A raised robot track stands on two columns, and each needs a sloping brace on both sides along the rail. Take the column's foot at floor level as datum. The brace's outer face starts 1,900 mm up, on a vertical pad 20 mm thick, and leans out at 20 degrees to a pad on the floor, also 20 mm thick. Both pads are 300 mm wide. Their M12 fixings stand 126 mm either side of the middle, with heads 18 mm across that a key must reach. When the carriage hits its end buffer, the brace takes up to 80 kN along its length, in push or pull. Trucks pass nearby, so keep the outside smooth. 600 a year.

Along the outer face the pads are (1,900 − 20) / cos 20° = 2,001 mm apart. The brace is a channel folded from 6 mm S235, 200 mm wide and 110 mm deep, with its flat web outward.

The width leaves 126 − 9 − 100 = 17 mm between the flange and each screw head, for the weld and the key. The section is about 2,390 mm², so 80 kN gives a mean of 33 MPa. Only the flanges are welded to the pads, which puts the force about 30 mm off the section's centroid. With that bending the flanges' edges reach about 100 MPa, against a yield of 235 MPa. Its elastic buckling load as a pin-ended strut is about 1,500 kN, so buckling doesn't decide the section.

The flanges are cut to the slope before folding. At the top each lies along the vertical pad for 96 / sin 20° = 281 mm, which gives a long weld. At the foot each has 102 mm. The web ends square, just short of the pads. The laser cuts the blank with both slopes, and two bends of 8 mm inside radius finish it.

The part in build123d (millimetres):

```python
"""Floor brace, drawn lying along X: its outer face on z = 0, the column's end toward -X, the origin midway between the pads."""

import math
from build123d import *

Z = Vector(0, 0, 1)


def outline(points, radius=0, plane=Plane.XY):
    with BuildSketch(plane) as sketch:
        turn = sum(a[0] * b[1] - b[0] * a[1] for a, b in zip(points, [*points[1:], points[0]]))
        Polygon(*(points if turn > 0 else points[::-1]), align=None)
        if radius:
            fillet(sketch.vertices(), radius)
    return sketch.sketch


def rectangle(x0, x1, y0, y1):
    return [(x0, y0), (x1, y0), (x1, y1), (x0, y1)]


def inset(points, by):
    """An anticlockwise outline with every side moved inward."""
    corners = [Vector(*p) for p in points]
    normals = [Z.cross((b - a).normalized()) for a, b in zip(corners, corners[1:] + corners[:1])]
    pairs = zip(corners, normals[-1:] + normals, normals)
    return [tuple(c + (m + n) * (by / (1 + m.dot(n))))[:2] for c, m, n in pairs]


def prism(points, z0, z1, radius=0, plane=Plane.XY, mode=Mode.ADD):
    return extrude(outline(points, radius, plane.offset(z0)), z1 - z0, dir=plane.z_dir, mode=mode)


def channel(width, height, sheet, radius, length):
    """A folded channel along X, its web on z = 0."""
    section = rectangle(-width / 2, width / 2, 0, 2 * height)
    prism(section, -length / 2, length / 2, radius + sheet, Plane.YZ)
    prism(inset(section, sheet), -length, length, radius, Plane.YZ, Mode.SUBTRACT)
    split(bisect_by=Plane.XY.offset(height), keep=Keep.BOTTOM)


PAD_PLATE = 20
STAY_WIDTH, STAY_DEPTH, STAY_SHEET, STAY_BEND, STAY_TOP, STAY_LEAN = 200, 110, 6, 8, 1900, math.radians(20)
STAY_LENGTH = (STAY_TOP - PAD_PLATE) / math.cos(STAY_LEAN)


def stay_ends(height):
    """Where the floor brace's flanges end, at this height over its web: on the column's pad and on the floor's."""
    return -STAY_LENGTH / 2 + height / math.tan(STAY_LEAN), STAY_LENGTH / 2 - height * math.tan(STAY_LEAN)


knuckle = STAY_SHEET + STAY_BEND
(web_top, web_foot), (top, foot) = stay_ends(knuckle), stay_ends(STAY_DEPTH)
side = [(web_top, 0), (web_foot, 0), (web_foot, knuckle), (foot, STAY_DEPTH), (top, STAY_DEPTH), (web_top, knuckle)]
with BuildPart() as part:
    channel(STAY_WIDTH, STAY_DEPTH, STAY_SHEET, STAY_BEND, STAY_LENGTH)
    prism(side, -STAY_WIDTH, STAY_WIDTH, plane=Plane.XZ, mode=Mode.INTERSECT)

result = part.part
```
